- Job: outer half of a robot reducer's output bearing, and part of its housing.
- Heights run forward from the reducer's rear face.
- 36 crossed rollers, 6 × 5.8 mm, on a 70 mm circle at 14 mm. They enter radially at 120°, and an 8.98 mm plug follows them; its 3 × 16 mm pin lies parallel to the axis on the 84 mm circle.
- Inner ring: 69 mm outside.
- Seal 69 × 78 × 5 mm, flush with the front face.
- Robot: pilot 90 h7, face at 25 mm, 12 M3 bolts right through on an 84 mm circle, the first at 15°.
- Behind: a gear's rim with its face at 7.5 mm and a 72 mm bore, closed by a flexing diaphragm; 74 × 1.5 mm O-ring. A cover bore of 90 H6 reaches to 10.5 mm. Four M3 screws on the 84 mm circle, from 0°, enter by 4.6 mm.
- Tilting 187 N m, torque 191 N m; 5,000 a year.

Raceway and housing are one piece here, because the 84 mm bolts leave no room for a separate bearing ring. The bolt holes keep 1.25 mm to the outside and 1 mm to the raceway's relief.

The ring is forged from 100Cr6, annealed, turned and drilled, and its raceway hardened. Forging spares most of the steel that solid bar would lose as chips. Raceway and pilot are ground last, with the plug pinned in, so the track runs on across it. The plug's share is then set back by 0.02 mm, so that its play leaves no edge standing proud when it returns behind the rollers.

The loading hole is 9 mm wide, as a tilted roller measures 7.9 mm over its corners. It lies midway between two bolts. The pin's hole goes right through, so the pin can be driven out again.

At the rear, a groove 1.15 mm deep squeezes the O-ring by 23%; 0.85 mm of metal remains between it and the loading hole. A 0.5 mm chamfer opens the bore to 72 mm, clear of the diaphragm. The seal seat's inner corner has a 0.6 mm radius against cracks.

The part in build123d (millimetres):

```python
"""Outer ring."""

import math
from build123d import *

RING_Z = 7.5  # flexspline rim | outer ring
RING_FACE_Z = 25.0
RING_D = 90.0  # pilot h7
EDGE = 0.4
LEAD_IN = 0.3
PILOT_PLAY = 0.01
ROOT_FILLET = 0.6  # in corners that would start a crack
REAR_PCD, REAR_BOLTS = 84.0, 12
BOLT_HOLE_D = 3.5
BOLT_SINK_D = 3.9
REAR_BOLT_ANGLE = 180 / REAR_BOLTS
THREAD_D, THREAD_PITCH = 3.0, 0.5
TAP_DRILL_D = THREAD_D - THREAD_PITCH
THREAD_DEPTH, TAP_DRILL_DEPTH = 6.0, 7.5
THREAD_SINK_D = 3.2
DRILL_POINT = 140
SCREWS = 4
RIM_BORE_D = 72.0
RACE_D, RACE_Z = 70.0, 14.0
ROLLER_D = 6.0
RACE_HALF = ROLLER_D / math.sqrt(2)  # half the diagonal of the square raceway
RACE_RELIEF = 1.0
OUTER_RING_BORE_D = 71.0
INNER_RING_BORE_D = 52.0
PLUG_D = 9.0
PLUG_ANGLE, PLUG_LEAD_IN = 120, 0.5
PIN_D = 3.0
PIN_SINK_D = 3.6
SEAL_WIDTH = 5.0
MAIN_SEAL_D = 78.0
SEAT_LEAD = 0.8
MAIN_SEAL_Z = RING_FACE_Z - SEAL_WIDTH
RIM_ORING_D = 74.0
RIM_GROOVE_WIDTH, RIM_GROOVE_DEPTH = 2.0, 1.15
RIM_GROOVE_D = RIM_ORING_D + RIM_GROOVE_WIDTH


def half_section(*corners):
    """The face that a round piece is revolved from; corners are (diameter, height)."""
    return Face(Wire.make_polygon([(d / 2, 0, z) for d, z in corners]))


def band(bore, outside, z0, z1):
    return half_section((bore, z0), (outside, z0), (outside, z1), (bore, z1))


def rims(piece, *corners):
    """The circular edges of a piece at these (diameter, height)."""
    circles = piece.edges().filter_by(GeomType.CIRCLE)
    return [e for e in circles for d, z in corners if abs(2 * e.radius - d) < 1e-4 and (e.arc_center - Vector(0, 0, z)).length < 1e-4]


def polar(radius, angle):
    return radius * math.cos(math.radians(angle)), radius * math.sin(math.radians(angle))


def circle_of(pcd, count, angle, z, down=False):
    """Places on a bolt circle in the face at z; down: that face looks to the rear."""
    return [Pos(*polar(pcd / 2, angle + k * 360 / count), z) * Rot(180 * down, 0, 0) for k in range(count)]


def point_length(d):
    return d / 2 / math.tan(math.radians(DRILL_POINT / 2))


def bolt_hole(length):
    """Section of a bolt's through hole, chamfered at its mouth."""
    sink = (BOLT_SINK_D - BOLT_HOLE_D) / 2
    return half_section((0, 0), (BOLT_SINK_D, 0), (BOLT_HOLE_D, -sink), (BOLT_HOLE_D, -length), (0, -length))


def tapped_hole():
    """Section of a blind M3 hole with its tap drill."""
    sink = (THREAD_SINK_D - THREAD_D) / 2
    return half_section((0, 0), (THREAD_SINK_D, 0), (THREAD_D, -sink), (THREAD_D, -THREAD_DEPTH), (TAP_DRILL_D, -THREAD_DEPTH),
                        (TAP_DRILL_D, -TAP_DRILL_DEPTH), (0, -TAP_DRILL_DEPTH - point_length(TAP_DRILL_D)))


def holes(section, places):
    """Cuts a hole of this section at each place, in the piece that is being built."""
    hole = Solid.revolve(section, 360, Axis.Z)
    with Locations(*places):
        add(hole, mode=Mode.SUBTRACT)


def raceway(pitch_d=RACE_D):
    """Section of the roller track: a square on its corner, with a grinding relief in each ring."""
    flank, relief = 2 * RACE_HALF - RACE_RELIEF, RACE_RELIEF / 2
    side = [(flank, -relief), (2 * RACE_HALF, -relief), (2 * RACE_HALF, relief), (flank, relief), (0, RACE_HALF)]
    return half_section(*[(pitch_d + way * d, RACE_Z + way * z) for way in (1, -1) for d, z in side])


def seat_lead(d, z, way):
    """Section of the lead-in to a seal's seat; way: +1 if its mouth looks to the front."""
    return half_section((0, z), (d + 2 * LEAD_IN, z), (d, z - way * SEAT_LEAD), (0, z - way * SEAT_LEAD))


outside = RING_D - PILOT_PLAY
with BuildPart() as ring:
    revolve(band(OUTER_RING_BORE_D, outside, RING_Z, RING_FACE_Z), Axis.Z)
    revolve(band(0, MAIN_SEAL_D, MAIN_SEAL_Z, RING_FACE_Z), Axis.Z, mode=Mode.SUBTRACT)
    revolve(raceway(), Axis.Z, mode=Mode.SUBTRACT)
    revolve(band(RIM_GROOVE_D - RIM_GROOVE_WIDTH, RIM_GROOVE_D + RIM_GROOVE_WIDTH, RING_Z, RING_Z + RIM_GROOVE_DEPTH), Axis.Z, mode=Mode.SUBTRACT)
    chamfer(rims(ring, (outside, RING_Z), (outside, RING_FACE_Z)), EDGE)
    chamfer(rims(ring, (OUTER_RING_BORE_D, RING_Z)), (RIM_BORE_D - OUTER_RING_BORE_D) / 2)  # clear of the diaphragm
    revolve(seat_lead(MAIN_SEAL_D, RING_FACE_Z, 1), Axis.Z, mode=Mode.SUBTRACT)
    fillet(rims(ring, (MAIN_SEAL_D, MAIN_SEAL_Z)), ROOT_FILLET)
    holes(bolt_hole(RING_FACE_Z - RING_Z), circle_of(REAR_PCD, REAR_BOLTS, REAR_BOLT_ANGLE, RING_FACE_Z))
    holes(tapped_hole(), circle_of(REAR_PCD, SCREWS, 0, RING_Z, down=True))
    with Locations(Plane(origin=(*polar(RING_D / 2, PLUG_ANGLE), RACE_Z), z_dir=(*polar(1, PLUG_ANGLE), 0))):  # loading hole for the rollers
        CounterSinkHole(PLUG_D / 2, PLUG_D / 2 + PLUG_LEAD_IN, (RING_D - INNER_RING_BORE_D) / 2, 90)
    with Locations(*circle_of(REAR_PCD, 1, PLUG_ANGLE, RING_Z, down=True)):  # for the plug's pin
        CounterSinkHole(PIN_D / 2, PIN_SINK_D / 2, counter_sink_angle=90)

result = ring.part
```
